- A wire passage through the hollow reducer of a robot's elbow, which must keep the reducer's grease in.
- Datum: a faced seat in the elbow housing, 47 mm across. Behind it a 30 mm bore passes through a 6.5 mm wall.
- The seat has three M3 threads on a 39 mm circle, at 30°, 150° and 270°. They run right through the wall, into the grease.
- Beyond the wall, 8.5 to 20.5 mm from the datum, is a gear wheel with a 32 mm bore, then a reducer with a 34 mm bore.
- A lip seal for a 30 mm shaft lies 80.5 to 87.5 mm from the datum, in the neighbouring link. It follows a shaft up to 0.3 mm off centre.
- The link turns through 313°, at up to 215° a second.
- Wires need a passage of at least 25 mm.
- Yearly need: 120.

The wall is only 6.5 mm thick, yet the seal is over 80 mm away, so a plain tube in that bore could lean too far. A 46 mm flange, 3 mm thick, squares it on the faced seat instead. If the seat is 0.02 mm out of square over 46 mm, the tube is 0.02 x 84 / 46 = 0.04 mm off at the seal. The play in the bore adds 0.02 mm. That makes 0.06 mm of the 0.3 allowed.

To hold this, flange face, pilot and seal surface are turned in one chucking, from 304 hollow bar; stainless keeps the running surface free of rust. The tube is 29.96 mm outside with a 26 mm bore, and clears the gear wheel by 1 mm all round. It reaches 92.5 mm from the seat, 5 mm past the seal. Three 3.4 mm holes take the M3 screws. Retaining compound under the flange keeps the grease in, and thread locker on the screws shuts its way up their threads.

The part in build123d (millimetres):

```python
"""J3 liner."""

import math
from collections import namedtuple
from build123d import *

CLEARANCE = {3: 3.4, 4: 4.5, 5: 5.5, 6: 6.6, 8: 9, 10: 11, 12: 13.5, 16: 18}  # ISO 273, medium; M16 has 0.5 more
LEAD_IN = 0.5
BOND_GAP = 0.04
Liner = namedtuple("Liner", "d bore length seal seal_width")
J3_LINER = Liner(30, 26, 95.5, 47, 7)
LINER_FLANGE = 3
LINER_RIM = 8
CUT = Mode.SUBTRACT
DOWNWARD = (Align.CENTER, Align.CENTER, Align.MAX)
CENTRE = [(0, 0)]


def polar(r, angle):
    return r * math.cos(math.radians(angle)), r * math.sin(math.radians(angle))


def circle_of(pcd, count, start=None):
    """A bolt circle; it straddles the axes unless a start is given."""
    return [polar(pcd / 2, (180 / count if start is None else start) + 360 * k / count) for k in range(count)]


def spots(plane, points):
    return [plane.location * Pos(*p) for p in points]


def holes(plane, d, depth, points=CENTRE):
    with Locations(*spots(plane, points)):
        Cylinder(d / 2, depth, align=DOWNWARD, mode=CUT)


def outline(*points):
    """A face through corners (x, y), rounded where a radius follows."""
    face = Face(Wire.make_polygon([p[:2] for p in points]))
    for p in points:
        if len(p) > 2 and p[2]:
            face = face.fillet_2d(p[2], [face.vertices().sort_by_distance((*p[:2], 0))[0]])
    return face if face.normal_at().Z > 0 else -face


def turned(profile, plane=Plane.XY, mode=Mode.ADD):
    """Revolves corners (r, z) about a plane's normal."""
    revolve(plane * (Plane.XZ * outline(*profile)), Axis(plane.origin, plane.z_dir), mode=mode)


def flanged_profile(liner):
    """The flange's seat lies on z = 0; retaining compound on it and on the pilot, and thread locker on the screws, keep the grease in."""
    r, bore, rim, tip = (liner.d - BOND_GAP) / 2, liner.bore / 2, liner.d / 2 + LINER_RIM, liner.length - LINER_FLANGE
    return [(bore + 1, -LINER_FLANGE), (rim - 0.3, -LINER_FLANGE), (rim, 0.3 - LINER_FLANGE), (rim, -0.3), (rim - 0.3, 0), (r, 0), (r, tip - 1), (r - LEAD_IN, tip),
            (bore + LEAD_IN, tip), (bore, tip - 1), (bore, 1 - LINER_FLANGE)]


def liner_screws(liner):
    return circle_of(liner.d + LINER_RIM + 1, 3, 30)


liner = J3_LINER

with BuildPart() as tube:
    turned(flanged_profile(liner))
    holes(Plane.XY, CLEARANCE[3], LINER_FLANGE, liner_screws(liner))

result = tube.part
```
